One light design must serve both ends of a conveyor roller, 400 a year, passing 750 N of belt pull to an M8 take-up rod behind it. In mm from the roller's axis and the bearing's middle plane, the 40 x 16 bearing (outer ring bore 34) has spacer (2, at one end only, as the other end's bearing must float 1 each way), dust cover (4) and DIN 472 circlip outside it, a 28 shaft collar starts 15 inward and the 79.2 tube 23 inward, and two 9.96 pins, 20 above and below the rod, enter 30, with an 8 x 7 neck centred 7 from the inner end. The rail ends up to 60 behind the axis, covers stand 21.5 outward, the belt runs 39.6 above and below, its nip must be guarded to 37 inward, where an extension takes two M5 screws 41 behind and 27 above and below the axis, and a puller must draw the block off.

Serving both ends without handed parts means a block alike above and below the axis, so that it can be turned over. To keep it light, it is aluminium, milled from plate.

The body is 40 mm wide with pins, M8 thread and bearing in its middle plane, or 1 mm off it where the bearing floats, so belt pull hardly twists it. The rear face is 52 mm behind the axis. At 78 mm high the block stays 0.6 mm inside the belt's line.

The seat is 40.02 mm, a sliding fit for the ring. Its shoulder opens at 35 mm, so it touches the outer ring only, and a 29 mm throat leaves 0.5 mm round the collar against dust. Pin holes are reamed to 9.97 mm and end on a flat floor; M6 set screws from top and bottom enter the necks.

A step 17 mm long, hollowed to 42 mm radius, fills the nip 2.4 mm from the tube and takes the M5 screws. An M6 thread in the nose, opposite the M8, holds the puller's second leg.

The model, in build123d:

```python
"""Bearing block. Outer face on z = 0, the roller's axis along z, the rear toward +x."""

from math import radians, tan
from build123d import *

EDGE = 0.5  # chamfer on edges that a hand meets
DRILL_POINT = 140  # at the bottom of blind holes
FLOAT = 1  # of the loose bearing, each way, for the frame's tolerance and the tube's growth
HEIGHT, BLOCK_W, REAR = 78, 40, 52  # lower than the tube's ends, so that the belt clears the step
STEP_W, STEP_FRONT, STEP_REAR, HOLLOW_R = 17, 22, 50, 42
BELT_EDGE_R = 1.5  # on the edges that lie across the belt's way
SHOULDER_D, SHOULDER_W = 35, 2  # bears on the outer ring only
THROAT_D = 29  # gap seal round the collar; stops an unmounted block's tilt at about 1.4 degrees
PIN_SIZE, PIN_PITCH = 10, 40
PIN_HOLE = PIN_SIZE - 0.03  # H7 from an undersize reamer
PIN_REAMED, PIN_PILOT, PIN_IN = 29.5, 9.8, 30  # the pin seats on the hole's flat floor
LOCK_X = 29
LOCK_D = 6
TAKE_UP_THREAD = (8, 16, 6.8, 20)  # M8 for the conveyor's take-up rod
NOSE_THREAD = (6, 12, 5, 15)  # a puller's legs bolt on here and at the M8, to draw block and bearing off
CHEEK_THREAD = (5, 13, 4.2, 16)  # M5, for the cheek, the extension that is screwed to the step
BEARING_D = 40
BEARING_W = 16
SEAT_D = BEARING_D + 0.02  # housing seat 2203, G6: the ring still slides in a cold room
SPACER_T = 2 * FLOAT
COVER_W = 4
END_PLAY = 0.2  # at the fixed bearing, so that its circlip always goes in
BORE_GROOVE_D = 42.5
BORE_GROOVE_W = 1.85
BORE_CLIP_T = 1.75
BEARING_AT = (BLOCK_W - BEARING_W) / 2
SEAT_DEPTH = BEARING_AT + BEARING_W
SPACER_AT = BEARING_AT - END_PLAY - SPACER_T
COVER_AT = SPACER_AT - COVER_W
BORE_GROOVE_AT = COVER_AT - BORE_CLIP_T
SCREW_X = 41
SCREW_PITCH = 54
CHEEK_AT = BLOCK_W + STEP_W
SIDES = (1, -1)
PIN_YS = [side * PIN_PITCH / 2 for side in SIDES]
SCREW_PLACES = [(SCREW_X, side * SCREW_PITCH / 2) for side in SIDES]
UP = (Align.CENTER, Align.CENTER, Align.MIN)
CORNER = (Align.MIN, Align.MIN)


def point_length(d, angle=DRILL_POINT):
    """Length of a drill's cone."""
    return d / 2 / tan(radians(angle / 2))


def blind_hole(d, depth, core, drilled):
    """What a drill and then a tap take away, from z = 0 down."""
    with BuildPart() as hole:
        with BuildSketch(Plane.XZ):
            Polygon((0, 0), (0, -drilled - point_length(core)), (core / 2, -drilled), (core / 2, -depth),
                    (d / 2, -depth), (d / 2, 0), align=None)
        revolve(axis=Axis.Z)
    return hole.part


def step_outline(height):
    """Section of the block's step: hollow in front, to follow the tube."""
    with BuildSketch() as outline:
        with Locations((STEP_FRONT, -height / 2)):
            RectangleRounded(STEP_REAR - STEP_FRONT, height, BELT_EDGE_R, align=CORNER)
        Circle(HOLLOW_R, mode=Mode.SUBTRACT)
    return outline.sketch


middle = BLOCK_W / 2
with BuildPart() as block:
    with BuildSketch():
        Circle(HEIGHT / 2)
        Rectangle(REAR, HEIGHT, align=(Align.MIN, Align.CENTER))
    extrude(amount=BLOCK_W)
    with BuildSketch(Plane.XY.offset(BLOCK_W)):
        add(step_outline(HEIGHT))
    extrude(amount=STEP_W)

    # Throat, shoulder, bearing seat and circlip groove
    Cylinder(THROAT_D / 2, BLOCK_W, align=UP, mode=Mode.SUBTRACT)
    Cylinder(SHOULDER_D / 2, SEAT_DEPTH + SHOULDER_W, align=UP, mode=Mode.SUBTRACT)
    Cylinder(SEAT_D / 2, SEAT_DEPTH, align=UP, mode=Mode.SUBTRACT)
    with Locations((0, 0, BORE_GROOVE_AT)):
        Cylinder(BORE_GROOVE_D / 2, BORE_GROOVE_W, align=UP, mode=Mode.SUBTRACT)
    chamfer(block.faces().sort_by(Axis.Z)[0].edges(), EDGE)

    # Rear: two pin holes with the take-up thread between them
    with Locations([Location((REAR, y, middle), (0, 90, 0)) for y in PIN_YS]):
        Hole(PIN_PILOT / 2, PIN_IN)
        Hole(PIN_HOLE / 2, PIN_REAMED)
    with Locations(Location((REAR, 0, middle), (0, 90, 0))):
        add(blind_hole(*TAKE_UP_THREAD), mode=Mode.SUBTRACT)

    # Threads in top and bottom, nose and step
    with Locations([Location((LOCK_X, side * HEIGHT / 2, middle), (-side * 90, 0, 0)) for side in SIDES]):
        Hole(LOCK_D / 2, (HEIGHT - PIN_PITCH) / 2)
    with Locations(Location((-HEIGHT / 2, 0, middle), (0, -90, 0))):
        add(blind_hole(*NOSE_THREAD), mode=Mode.SUBTRACT)
    with Locations([(x, y, CHEEK_AT) for x, y in SCREW_PLACES]):
        add(blind_hole(*CHEEK_THREAD), mode=Mode.SUBTRACT)

result = block.part
```
